Frame of a three-pole 10 kV switch, mounted on a compartment wall. x is from the wall, y along the shafts from the middle pole, z from the main shaft.

- Wall holes for M8: y = ±314, z = 200 and -110.
- Where no hand gets behind the wall, the two screws at y = 314 are replaced by M8 screws from the frame's side, into a nut strip behind the wall: y = 314, z = 228 and -82.
- Two shafts along y at x = 60, z = 0 and -190, with 25 mm journals in flanged bushes of 32 whose flanges seat at y = ±290. They arrive with cranks or blades attached. A spring loads the rear bushes with 2.3 kN.
- Six insulators seat at x = 110, y = -200, 0, 200, z = ±200; two M8 each, 84 apart along z.
- Drive links pass at each pole, z -124 to -64.
- Earthing blades, 11 thick, swing out 40 beyond each pole in y, below z = -168.
- An 18 mm pin enters along y at x = 28.7, z = -100.2. It carries two rubber buffers of 46, which land on the inside of the web as the switch opens; a rib welded in at z = -134 stiffens the web there.
- A screen has two tabs, 40 x 6, at y = ±245, z 0 to 6.
- On some switches a 4 mm spring leg hooks in at y = 20, z = -19.

240 a year.

Everything here depends on the shafts, the insulators and the wall staying in line, so I make them faces of one piece: a hat section in 4 mm S235, 510 mm tall. Its web seats the insulators, its two cheeks hold the bushes, and its feet lie on the wall. One laser program cuts every hole before four bends.

The shafts can't be threaded through the cheeks with their cranks on. Each bush hole, 32.2 mm, therefore opens toward the wall through a slot 25.4 mm wide that just passes the journal. The bushes then slide on from outside. The spring pulls within 15 degrees of z, and the slot leaves at least 22 of a bush's 32 mm to bear on. At 2.3 kN that makes 26 MPa on 22 x 4 mm, which S235 carries easily.

The web has 30 mm windows for the links and 16 mm slots, open at the lower edge, for the earthing blades. A 24 mm hole in the cheeks lets the pin in. Insulator and wall screws have M8 threads in the plate, so nobody needs to hold a nut. Two plain 9 mm holes in one foot pass the screws for the nut strip.

The part in FreeCAD (millimetres):

```python
"""Switch frame."""

import FreeCAD as App
import Part
from FreeCAD import Vector
from math import acos, cos, degrees, radians, sin

PLATE = 4
CUT_PLAY = 0.2  # on the diameter, for a bush in a laser-cut hole
POLES = (-200, 0, 200)
STAND, CHEEK_Y, FOOT_Y, SWITCH_HALF = 110, 290, 327, 255
SWITCH_SCREWS = [(y, z) for y in (-314, 314) for z in (200, -110)]
STRIP_SCREWS = [(y, z + 28) for y, z in SWITCH_SCREWS if y > 0]
INSULATOR_Z = 200
INSULATOR_SCREW_Z = 42
SHAFT_X = 60
JOURNAL_D = 25
BUSH_D = 32
CRANK_THROW = 30
CRANK_R = 105
BUFFER_D = 46
CRANK_PIN_D = 18
BIAS_WIRE = 4
BIAS_R = 19
BIAS_Y = 20
EARTH_Z = -190
EARTH_Y = 40
EARTH_BLADE_L = 235
SCREEN_T = 6
SCREEN_TAB_W = 40
SCREEN_TAB_Y = 245
RIGHT = Vector(1, 0, 0)
BACK = Vector(0, 1, 0)
UP = Vector(0, 0, 1)
SIDES = (-1, 1)
FAR = 6000


def polar(radius, angle, about=(0, 0)):
    return about[0] + radius * cos(radians(angle)), about[1] + radius * sin(radians(angle))


def window(axis, u0, u1, v0, v1, r=0):
    """A long bar along x or y, to cut a window. Its section is in y, z or x, z."""
    if axis == "x":
        bar = Part.makeBox(2 * FAR, u1 - u0, v1 - v0, Vector(-FAR, u0, v0))
    else:
        bar = Part.makeBox(u1 - u0, 2 * FAR, v1 - v0, Vector(u0, -FAR, v0))
    if r:
        bar = bar.makeFillet(r, [e for e in bar.Edges if e.Length > FAR])
    return bar


def holes(axis, centres, d):
    """Long cylinders along x or y, to cut holes. Their centres are in y, z or x, z."""
    if axis == "x":
        return [Part.makeCylinder(d / 2, 2 * FAR, Vector(-FAR, y, z), RIGHT) for y, z in centres]
    return [Part.makeCylinder(d / 2, 2 * FAR, Vector(x, -FAR, z), BACK) for x, z in centres]


CRANK_ANGLE = -CRANK_THROW - degrees(acos((STAND - PLATE - BUFFER_D / 2 - SHAFT_X) / CRANK_R))
CRANK_PIN = polar(CRANK_R, CRANK_ANGLE, (SHAFT_X, 0))


def bends(shape, xs):
    """The upright edges at the folds that lie at the given x."""
    return [
        e for e in shape.Edges
        if e.BoundBox.ZLength > SWITCH_HALF
        and abs(e.CenterOfMass.y) < CHEEK_Y + 1
        and any(abs(e.CenterOfMass.x - x) < 1e-3 for x in xs)
    ]


def frame_section():
    inner_y = CHEEK_Y - PLATE
    points = [
        (0, -FOOT_Y), (PLATE, -FOOT_Y), (PLATE, -CHEEK_Y), (STAND, -CHEEK_Y),
        (STAND, CHEEK_Y), (PLATE, CHEEK_Y), (PLATE, FOOT_Y), (0, FOOT_Y),
        (0, inner_y), (STAND - PLATE, inner_y), (STAND - PLATE, -inner_y), (0, -inner_y),
    ]
    profile = Part.makePolygon([Vector(x, y, -SWITCH_HALF) for x, y in points + points[:1]])
    sheet = Part.Face(profile).extrude(UP * (2 * SWITCH_HALF))
    # the inside radius of a fold is one thickness
    sheet = sheet.makeFillet(PLATE, bends(sheet, (PLATE, STAND - PLATE)))
    return sheet.makeFillet(2 * PLATE, bends(sheet, (0, STAND)))


posts = [(y, z) for y in POLES for z in (INSULATOR_Z, -INSULATOR_Z)]
part = frame_section()
for z in (0, EARTH_Z):  # keyholes: a shaft goes in from the side of the wall, and lines up its bushes while their retaining compound sets
    part = part.cut(window("y", -1, SHAFT_X, z - JOURNAL_D / 2 - 0.2, z + JOURNAL_D / 2 + 0.2))
    part = part.cut(holes("y", [(SHAFT_X, z)], BUSH_D + CUT_PLAY))
for s in SIDES:
    y, half = s * SCREEN_TAB_Y, SCREEN_TAB_W / 2 + 0.2
    part = part.cut(window("x", y - half, y + half, -0.2, SCREEN_T + 0.2))
part = part.cut(holes("y", [CRANK_PIN], CRANK_PIN_D + 6))  # lets the crank pin and its riveting set in
for y in POLES:
    part = part.cut(window("x", y - 15, y + 15, -124, -64, 4))  # for the link
    part = part.cut(window("x", y + EARTH_Y - 8, y + EARTH_Y + 8, EARTH_Z - (EARTH_BLADE_L + 5), EARTH_Z + 22, 4))
part = part.cut(holes("x", [(BIAS_Y, -BIAS_R)], BIAS_WIRE + 0.5))
part = part.cut(holes("x", [(y, z + s * INSULATOR_SCREW_Z) for y, z in posts for s in SIDES] + SWITCH_SCREWS, 8))
part = part.cut(holes("x", STRIP_SCREWS, 9))

result = part
Part.show(result)
```
